An upright shaft carries the drive of a small robot down through the hollow neck of its swivelling wheel turret. All heights are from the floor. It turns in two sintered bushes of 3 mm bore, one in the turret from 23.9 to 27.9 mm and one in the gearbox lid from 46.2 to 50.2. A gear with a 2.88 mm bore, 5.8 mm long, stands with its lower face at 39.9. A bevel pinion with a 2.42 mm bore sits from 18.9 to 23.8; it goes on from below after the shaft has been dropped in through the neck, which is 3.4 mm wide at its top, at 38.9. The shaft rests on that top. It turns at about 300 rpm and sees 131 mN m if the motor stalls. The grease is light and the air damp; yearly need 200,000.

At 200,000 a year a shaft with a collar is best headed from wire, with hardly any waste. C10C steel upsets well, and nickel plating protects it from the damp.

The shaft is 31.2 mm long, and its body is 2.96 mm across, 0.04 mm free in the bushes. An upset collar, 4.4 mm across and 0.9 mm thick, has its upper face at 39.9. The gear is pressed down to it, and its underside carries the shaft on the neck with 0.1 mm of play.

The lower end is stepped down to 2.5 mm. The gears' seats are knurled for their press fits, and a knurl on the full diameter would score the lower bush on its way through. On the thin tip it passes freely. The pinion stops on the step at 23.8, just under the bush, so the shaft can't rise out.

The tip is the weakest section: 16 × 131 / (π × 2.5³) = 43 MPa in shear at stall, which this steel bears easily.

The part in build123d (millimetres):

```python
"""Drive shaft."""

import math
from build123d import *

LEAD = 0.3  # lead-in of bores and spigots
OUTPUT_Z = 39.9
PRESS = 0.08
BUSH_BORE = 3
SHAFT_D = BUSH_BORE - 0.04
SHAFT_TOP = 50.1
TIP_D = 2.5  # the knurled ends of shafts and axle, 2.7 over their crests, pass the bushes freely
COLLAR_D, COLLAR_H = 4.4, 0.9
AXLE_Z = 14
BEVEL_TOE = 4.9
BEVEL_END = 9.8


def turned(*corners):
    """A body of revolution about Z, from the corners (r, z) of its section; a third number rounds that corner."""
    with BuildPart() as body:
        with BuildSketch(Plane.XZ) as section:
            Polygon(*[corner[:2] for corner in corners], align=None)
            for r, z, radius in (corner for corner in corners if len(corner) == 3):
                fillet(section.vertices().sort_by_distance((r, z, 0))[0], radius)
        revolve(axis=Axis.Z)
    return body.part


def tip_section(end, shoulder):
    """A stepped end, from the axis to the journal; the lead-in of the gear or hub stops on its shoulder."""
    way, step = math.copysign(1, shoulder - end), (SHAFT_D - TIP_D) / 2
    start = shoulder - way * (LEAD - PRESS / 2)
    return [(0, end), (TIP_D / 2 - LEAD, end), (TIP_D / 2, end + way * LEAD), (TIP_D / 2, start), (SHAFT_D / 2, start + way * step)]


def collar_section(face):
    return [(SHAFT_D / 2, face - COLLAR_H), (COLLAR_D / 2, face - COLLAR_H), (COLLAR_D / 2, face), (SHAFT_D / 2, face)]


def shaft_section(end, shoulder):
    """An upright shaft, to be knurled on its tip and above its collar, between the journals; the knurls are not drawn."""
    return [*tip_section(end, shoulder), *collar_section(OUTPUT_Z), (SHAFT_D / 2, SHAFT_TOP - LEAD), (SHAFT_D / 2 - LEAD, SHAFT_TOP), (0, SHAFT_TOP)]


result = turned(*shaft_section(AXLE_Z + BEVEL_TOE, AXLE_Z + BEVEL_END))
```
